- Rear half of the case of a wired bedside handset.
- Datum: the joint plane with the front half, and the case's centre.
- Front half: 78 × 148 mm, 9 mm corners, top edge arched by 3 mm, 2 mm walls.
- Circuit board: 66 × 137 × 1.6 mm, its front on the joint plane. Parts behind it stand 4.3 mm high.
- Screws: four 2.2 × 9.5 mm tapping screws from behind at (±28, ±64.5), reaching 5.5 mm past the joint.
- Lead: a bend relief with a 7 mm neck leaves through the middle of the bottom edge, centred on the joint.
- The case drops into a bracket 24.8 mm deep inside, of which the front half takes 13 mm.
- Held in the hand, wiped daily; 150 a year.

At 150 a year a mould isn't worth its price, so the shell is printed in PA12 powder and painted. It is 11 mm deep with 2 mm walls, and goes into the bracket with 0.8 mm to spare.

Four 7.4 mm posts rise from the floor and stop 1.6 mm short of the joint. The board lies on them, and the same screws that close the case clamp it. Behind the board 7.4 mm stay free, enough for parts of 4.3.

Each post has a 2.6 mm hole, with a 4.8 mm counterbore from outside that ends 4 mm below the joint. A 9.5 mm screw then reaches 5.5 mm into the front half, and its head lies sunk.

The bottom edge has half of a 7.2 mm hole, which closes round the lead's neck. The back edges are rounded by 4 mm for the hand.

The model, in build123d:

```python
"""Handset back. z = 0 is its outer back face; the joint plane is z = 11, and z points to the front half."""

from build123d import *

UP = (Align.CENTER, Align.CENTER, Align.MIN)
DOWN = (Align.CENTER, Align.CENTER, Align.MAX)
CORNERS = ((-1, -1), (1, -1), (1, 1), (-1, 1))


def grid(dx, dy, centre=(0, 0)):
    return [(centre[0] + a * dx, centre[1] + b * dy) for a, b in CORNERS]


HAND_W, HAND_H, HAND_T, HAND_R, HAND_ARCH, HAND_EDGE, HAND_WALL, HAND_SPLIT = 78, 148, 24, 9, 3, 4, 2, 11
HAND_SCREWS = grid(28, 64.5)
BOARD_T = 1.6
RELIEF_NECK = 7


def holes(d, places, plane=Plane.XY, depth=None):
    """Plain holes into a plane, or right through it."""
    with Locations(*[plane.location * Pos(*place) for place in places]):
        Cylinder(d / 2, depth or 3000, align=DOWN if depth else (Align.CENTER,) * 3, mode=Mode.SUBTRACT)


def handset_body(inset=0):
    w, h = HAND_W / 2 - inset, HAND_H / 2 - inset
    with BuildPart() as body:
        with BuildSketch(Plane.XY.offset(inset)) as outline:
            with BuildLine():
                Polyline((-w, h - HAND_ARCH), (-w, -h), (w, -h), (w, h - HAND_ARCH))
                ThreePointArc((w, h - HAND_ARCH), (0, h), (-w, h - HAND_ARCH))
            make_face()
            fillet(outline.vertices(), HAND_R - inset)
        extrude(amount=HAND_T - 2 * inset)
        for face in (0, -1):
            fillet(body.faces().sort_by(Axis.Z)[face].edges(), HAND_EDGE - inset)
    return body.part


def handset_half(keep):
    with BuildPart() as half:
        add(handset_body())
        add(handset_body(HAND_WALL), mode=Mode.SUBTRACT)
        with Locations(Pos(0, -HAND_H / 2, HAND_SPLIT) * Rot(90, 0, 0)):
            Cylinder(RELIEF_NECK / 2 + 0.1, 4 * HAND_WALL, mode=Mode.SUBTRACT)
        split(bisect_by=Plane.XY.offset(HAND_SPLIT), keep=keep)
    return half.part


with BuildPart() as back:
    add(handset_half(Keep.BOTTOM))
    with Locations(*[(x, y, 1) for x, y in HAND_SCREWS]):
        Cylinder(3.7, HAND_SPLIT - BOARD_T - 1, align=UP)
    holes(2.6, HAND_SCREWS)
    holes(4.8, HAND_SCREWS, Plane.XY.offset(HAND_SPLIT - 4), HAND_SPLIT)

result = back.part
```
